- Top and both sides of a bench chiller's case, in one piece that lifts off for service. It keeps fingers out and spills off the mains parts.
- Datum: x back from the front face, y to the user's left from the middle, z up from the bench.
- Front panel: 225 wide, z 20 to 372, ends at x 30. Rear panel: outer face at x 359.
- Frame inside: outer faces at y ±111.3, M4 nuts each side at (x, z) (50, 352), (50, 48), (342, 48).
- Filler neck at (112, 72): 36.8 shank, 54 flange above, 43 retaining ring below. It must shift 1 mm any way to find the tank's socket.
- Sponge strip under the front seam, on a ledge at z 369, to be squeezed to 2 mm.
- Pump motor: top at z 367.
- Protective earth: the cover is touchable metal over mains parts, so a 6.3 mm earth tab is welded under its top at (325, 75), for a lead from the frame.
- Hands meet the lower edges when the unit is carried.
- 2,000 a year.

A spill on top has to run off, so the cover is a single sheet folded into an inverted U, and the filler hole is the only opening in its top. It is 1 mm stainless 304, laser-cut and folded, which needs neither paint nor a tool of its own.

It is 225 mm wide to match the front panel. That leaves 223 inside, or 0.2 mm of play a side over the frame. It starts 0.8 mm behind the front panel, so it can come down without rubbing, and the sponge strip closes that seam. The underside at z 371 squeezes the strip to 2 mm and clears the motor by 4.

The filler hole is 39 mm. The neck can shift 1.1 mm any way, and the 43 mm ring still overlaps the sheet by 2 mm a side when centred. Three M4 screws a side pass through 5 mm holes. The earth tab is stud-welded on after folding and is not in the model.

The sides reach down to z 20, where hands go, so the cut outline is broken by 0.2 mm.

The model, in OpenSCAD:

```openscad
// Cover. z = 0 is its top face, 372 above the bench.

$fn = 96;

DEPTH = 360;
HALF = 112.5;
FLOOR = 20;
TOP = 372;
FRONT = 30;
SEAM = 0.8;
CORNER_R = 3;
SKIN = 1;
EDGE_BREAK = 0.2;  // on the cut outline, which the hands meet in lifting
TOP_SCREW = [50, 352];
LOW_SCREW = [50, 48];
REAR_SCREW = [342, 48];
COVER_SCREWS = [TOP_SCREW, LOW_SCREW, REAR_SCREW];
FILLER = [112, 72];
SOCKET_BORE = 37;

start = FRONT + SEAM;
length = DEPTH - start;
height = TOP - FLOOR;
leg_r = 2;  // lower corners of the sides
eps = 0.01;

// Holes at [x, z] through both sides.
module side_holes(d, points) {
    for (p = points)
        translate([p[0], 0, p[1]])
            rotate([90, 0, 0])
                cylinder(d = d, h = 2 * HALF + 2, center = true);
}

// Flat top between the bends, its front and rear edges broken.
module top_sheet() {
    width = 2 * (HALF - CORNER_R + eps);
    hull()
        for (b = [0, EDGE_BREAK])
            translate([start + b, -width / 2, -SKIN + EDGE_BREAK - b])
                cube([length - 2 * b, width, SKIN - 2 * (EDGE_BREAK - b)]);
}

// Quarter bend between the top and the side at +y.
module bend() {
    translate([start, HALF - CORNER_R, -CORNER_R])
        rotate([90, 0, 90])
            rotate_extrude(angle = 90)
                hull()
                    for (b = [0, EDGE_BREAK])
                        translate([CORNER_R - SKIN + EDGE_BREAK - b, b])
                            square([SKIN - 2 * (EDGE_BREAK - b), length - 2 * b]);
}

// Outline of a side in x and z, drawn in by b at its free edges.
module leg_outline(b) {
    hull() {
        for (x = [start + leg_r, DEPTH - leg_r])
            translate([x, -height + leg_r])
                circle(leg_r - b);
        translate([start + b, -CORNER_R])
            square([length - 2 * b, eps]);
    }
}

// Flat side at +y, its free edges broken on both faces.
module leg() {
    hull()
        for (b = [0, EDGE_BREAK])
            translate([0, HALF - (EDGE_BREAK - b), 0])
                rotate([90, 0, 0])
                    linear_extrude(SKIN - 2 * (EDGE_BREAK - b))
                        leg_outline(b);
}

module cover_sheet() {
    difference() {
        union() {
            top_sheet();
            for (s = [0, 1])
                mirror([0, s, 0]) {
                    bend();  // bent in two strokes of 45 degrees
                    leg();
                }
        }
        translate([FILLER[0], FILLER[1], -SKIN - 1])
            cylinder(d = SOCKET_BORE + 2, h = SKIN + 2);
        side_holes(5, [for (p = COVER_SCREWS) [p[0], p[1] - TOP]]);
    }
}

cover_sheet();
```
